One long side of a robot's control box has to be held down on a frame rail, right beside a battery switch.

- Box wall: vertical, 764 mm long, standing on a flat deck. Datum: wall face, deck, and the middle of the length.
- The wall has holes for M4 studs at ±72 and ±250, 13.8 mm above the deck.
- Rail under the deck: screw line 17.5 mm out from the wall, outer edge at 30 mm. 4.2 mm tapping screws at 0, ±145 and ±337.
- Switch on the wall at -355, 26.8 mm above the deck, with a Ø34 flange that seals on the wall.
- The box weighs 12 kg, half of it on this side, on a table tilted up to 45°.
- Outdoors, 200 a year.

Wall and rail meet at a right angle along the whole box, so a folded angle joins them. At 45° its share is 6 × 9.81 × 0.71 = 42 N along the rail, which five screws and four studs carry easily. 2 mm 5052 is enough.

The foot is 30 mm wide and ends flush with the rail. The upright leg is 22.8 mm high, with Ø4 holes for press-in studs. It also has a 4 mm slit at each screw that it passes.

The switch's flange comes down to 9.8 mm above the deck and would land on that leg. So the leg and its bend stop at -335, 3 mm before the flange, and only the flat foot runs on to the end, where it still takes the last screw. The notch is cut in the flat blank, before folding. Edges are broken and the angle is powder coated.

The part in FreeCAD (millimetres):

```python
"""Notched angle, whose upright leg ends before the battery switch.

X runs outward from the wall, Y along it, Z up. The wall face is at x = 167, the deck at z = 206.2, and the middle of the length at y = 0.
"""

import math

import FreeCAD as App
import Part
from FreeCAD import Vector

THIN = 1.5
SHEET = 2
STOUT = 3
BEND_R = {THIN: 2, SHEET: 2, STOUT: 4}
CLEAR = {3: 3.4, 4: 4.5, 5: 5.5, 6: 6.6, 8: 9, 10: 10.5, 12: 12.5, 16: 16.5, 22: 22.5}
RAIL_W = 25
RAIL_OUT, RAIL_TOP = 197, 205
RAIL_X = RAIL_OUT - RAIL_W / 2
COVER_T = 1.2
DECK = RAIL_TOP + COVER_T
CASE_W = 334
CASE_L = 764
ANGLE_TOP, ANGLE_SCREWS, ANGLE_SLIT = 229, (-337, -145, 0, 145, 337), 4
ANGLE_STUDS, ANGLE_STUD_Z = (-250, -72, 72, 250), 220


def angle_section(y):
    """The section of the bent sheet, across the rail at y."""
    wall = CASE_W / 2
    r = BEND_R[SHEET]
    outer = r + SHEET
    cx, cz = wall + outer, DECK + outer  # centre of the bend
    k = math.sqrt(0.5)

    def p(x, z):
        return Vector(x, y, z)

    edges = [
        Part.LineSegment(p(wall, ANGLE_TOP), p(wall, cz)),
        Part.Arc(p(wall, cz), p(cx - outer * k, cz - outer * k), p(cx, DECK)),
        Part.LineSegment(p(cx, DECK), p(RAIL_OUT, DECK)),
        Part.LineSegment(p(RAIL_OUT, DECK), p(RAIL_OUT, DECK + SHEET)),
        Part.LineSegment(p(RAIL_OUT, DECK + SHEET), p(cx, DECK + SHEET)),
        Part.Arc(p(cx, DECK + SHEET), p(cx - r * k, cz - r * k), p(wall + SHEET, cz)),
        Part.LineSegment(p(wall + SHEET, cz), p(wall + SHEET, ANGLE_TOP)),
        Part.LineSegment(p(wall + SHEET, ANGLE_TOP), p(wall, ANGLE_TOP)),
    ]
    return Part.Face(Part.Wire([e.toShape() for e in edges]))


def slit(y):
    """A slit with a round bottom, open at the top of the upright leg."""
    x = CASE_W / 2 - 1
    r = ANGLE_SLIT / 2
    bottom, top = DECK + 8, ANGLE_TOP + 1
    left, right = Vector(x, y - r, bottom + r), Vector(x, y + r, bottom + r)
    sides = Part.makePolygon([right, Vector(x, y + r, top), Vector(x, y - r, top), left])
    arc = Part.Arc(left, Vector(x, y, bottom), right).toShape()
    return Part.Face(Part.Wire(sides.Edges + [arc])).extrude(Vector(SHEET + 2, 0, 0))


def make_box_angle():
    piece = angle_section(-CASE_L / 2).extrude(Vector(0, CASE_L, 0))
    cuts = [Part.makeCylinder(CLEAR[4] / 2, SHEET + 2, Vector(RAIL_X, y, DECK - 1)) for y in ANGLE_SCREWS]
    cuts += [Part.makeCylinder(2, SHEET + 2, Vector(CASE_W / 2 - 1, y, ANGLE_STUD_Z), Vector(1, 0, 0)) for y in ANGLE_STUDS]
    # the upright leg is cut away at the first screw, so no slit there
    cuts += [slit(y) for y in ANGLE_SCREWS[1:]]
    return piece.cut(cuts)


leg_end = ANGLE_SCREWS[0] + ANGLE_SLIT / 2
notch = Part.makeBox(
    CASE_W / 2 + BEND_R[SHEET] + SHEET,
    leg_end + CASE_L,
    ANGLE_TOP - DECK + 2,
    Vector(0, -CASE_L, DECK - 1),
)

result = make_box_angle().cut(notch).removeSplitter()
Part.show(result)
```
